The swinging arm of a drawing machine is two equal bars side by side, with a slot between them. This is one bar. Lengths are from the arm's tail end.

- A 3 mm steel crank pin slides in the slot, between 54 and 107 mm, and pushes sideways with 4.1 N if the arm is held in mid-swing. It must run freely, with no more than 0.4 mm of play.
- The bars lie on a tail block, 20 mm wide, from 0 to 40 mm. On top they carry a head block from 120 to 140 mm and a cross block from 140 to 150 mm, where the arm ends. The head block is as wide as the arm; the cross block is 40 mm wide, centred on it.
- Collars over the slot sit 9 mm above the tail block's top. The bars need 0.5 to 1.5 mm of room below them.
- Indoor use. 40,000 a year, to be assembled by hand.

A 3.3 mm slot gives the 3 mm pin 0.3 mm of play. The rest of the arm's 20 mm width makes two bars of 8.35 mm, and a height of 8 mm leaves 1 mm under the collars.

Between the blocks a bar spans 80 mm. Even on simple supports, 4.1 N in the middle gives 82 N·mm over 93 mm³, or 0.9 MPa, so light pine is ample.

The slot's width must not hang on how someone holds the bars while the glue dries. Each bar has a 3 mm dowel hole 5 mm from either end, one in its lower face for the tail block and one in its upper face for the cross block, so the blocks set the gap. The holes are 4.5 mm deep. Turned end for end, the bar is the same again, so it can't be fitted wrongly.

It is sawn from planed strip against a stop and drilled in a jig. The long edges have a 0.5 mm radius.

The model, in build123d:

```python
"""Arm rail. X runs from its tail end. A dowel below into the tail block and one above into the cross block set the slot's width."""

from math import radians, tan
from build123d import *

STRIP_W = 20
STRIP_T = 10
STRIP_EDGE_R = 0.5
DOWEL_D = 3
DOWEL_IN_RAIL = 4.5
DOWEL_HOLE_DEPTH = 8
DRILL_POINT = 118
ARM_L, RAIL_H, SLOT_W = 150, 8, 3.3
RAIL_W = (STRIP_W - SLOT_W) / 2
RAIL_DOWEL_X = STRIP_T / 2  # from either end of a rail, so that it has no wrong way round


def turned(*outline):
    """The solid that an outline of (radius, z) points sweeps about Z."""
    with BuildPart() as body:
        with BuildSketch(Plane.XZ):
            Polygon(*outline, align=None)
        revolve(axis=Axis.Z)
    return body.part


def dowel_hole(depth=DOWEL_HOLE_DEPTH):
    """A drilled hole that runs down from z = 0 and ends in the drill's point."""
    r = DOWEL_D / 2
    return turned((0, 0), (0, -depth - r / tan(radians(DRILL_POINT / 2))), (r, -depth), (r, 0))


with BuildPart() as rail:
    with BuildSketch(Plane.YZ):
        RectangleRounded(RAIL_W, RAIL_H, STRIP_EDGE_R, align=(Align.CENTER, Align.MIN))
    extrude(amount=ARM_L)
    with Locations(Pos(RAIL_DOWEL_X, 0) * Rot(X=180), Pos(ARM_L - RAIL_DOWEL_X, 0, RAIL_H)):
        add(dowel_hole(DOWEL_IN_RAIL), mode=Mode.SUBTRACT)

result = rail.part
```
